One roller of a dough sheeter drives the other through a 1:1 pair of gears, and the distance between their axes changes with the sheet thickness, from 24.2 to 26.4 mm. Design the gear for the movable roller. Its mate will have the same teeth.

Measure from the roller's end face. The roller has a 16 mm seat, 10 mm deep, for the gear. A side plate lies from 0.3 to 1.5 mm out; its 18.8 mm hole lets the gear's hub move with the roller. A fixed bridge begins 11.8 mm out, and one of its legs comes within 15.7 mm of the gear's axis. A 12 mm steel shaft runs through the middle without turning with the gear, and this end of the roller needs its bearing on it, for 250 N.

Torque is 1.5 N m at hand speed. The owner doesn't oil it. 50,000 a year.

The axes move 2.2 mm, so the teeth must be tall. Eleven teeth of module 2.25, with 30 mm tips, still overlap by 3.6 mm at the widest setting. Their undercut roots clear the mating tips at the narrowest. But the undercuts also take 0.04 mm off the foot of the involutes, so the contact ratio is 1.3 at best. It is just under 1 at the widest and about 0.7 at the narrowest, which makes the drive slightly uneven at both ends.

Pressed and sintered steel forms the odd tooth shape without cutting, and its pores hold oil, since the owner adds none. The narrowest tooth section, 2.46 mm, bends at about 75 MPa with a face width of 8 mm.

The 12 mm hub is ground to 16.06 mm, a 0.06 mm press fit. It goes 10 mm into the roller and holds the teeth 2 mm off its end, past the side plate. The 12.15 mm bore runs through hub and gear. These 20 mm are the bearing, at about 250 / (12 × 20) = 1 MPa.

The model, in CadQuery:

```python
"""Roller gear. Its bore is the movable roller's bearing on the shaft.

z = 0 is the inner face of the teeth, 2 mm out from the roller's end face; +z points away from the roller.
"""

from math import acos, cos, degrees, radians, sin, tan
import cadquery as cq

RUN = 0.15
SEAT_D = 16
GEAR_W = 8
HUB_L = 12
HUB_TIGHT = 0.06
SHAFT_D = 12
ROLLER_TEETH = dict(module=2.25, count=11, pressure=20, tip=30, root=17.9, thick=3.3, undercut=1.8)  # contact ratio just under 1 at the widest setting, about 0.7 at the narrowest; the undercut clears the mate's tip


def polar(r, angle):
    return (r * cos(radians(angle)), r * sin(radians(angle)))


def toothed_wheel(width, module, count, pressure, tip, root, thick, undercut):
    """Involute flanks; below the base circle they are undercut."""
    pitch_r = module * count / 2
    base_r = pitch_r * cos(radians(pressure))

    def half(r):
        involute = [tan(a) - a for a in (acos(base_r / pitch_r), acos(base_r / r))]
        return degrees(thick / 2 / pitch_r + involute[0] - involute[1])

    radii = [base_r + (tip / 2 - base_r) * (k / 5) ** 2 for k in range(6)]
    lower, upper = [[polar(r, way * half(r)) for r in radii] for way in (-1, 1)]
    tooth = (
        cq.Workplane("XY")
        .lineTo(*lower[0])
        .spline(lower[1:], includeCurrent=True)
        .threePointArc(polar(radii[-1], 0), upper[-1])
        .spline(upper[-2::-1], includeCurrent=True)
        .close()
        .extrude(width)
    )
    gear = cq.Workplane("XY").circle(root / 2 + undercut).extrude(width)
    for k in range(count):
        gear = gear.union(tooth.rotate((0, 0, 0), (0, 0, 1), 360 * k / count))
    undercuts = (
        cq.Workplane("XY")
        .polarArray(root / 2 + undercut, 180 / count, 360, count)
        .circle(undercut)
        .extrude(width)
    )
    return gear.cut(undercuts)


def hubbed_gear(stock):
    """Its hub is pressed into a roller. stock: what is left for grinding."""
    hub = (
        cq.Workplane("XY", origin=(0, 0, -HUB_L))
        .circle((SEAT_D + HUB_TIGHT + stock) / 2)
        .extrude(HUB_L)
        .faces("<Z")
        .edges()
        .chamfer(0.4)
    )
    return toothed_wheel(GEAR_W, **ROLLER_TEETH).union(hub)


stock = 0

result = (
    hubbed_gear(stock)
    .faces(">Z")
    .workplane(origin=(0, 0, 0))
    .hole(SHAFT_D + RUN)
)
```
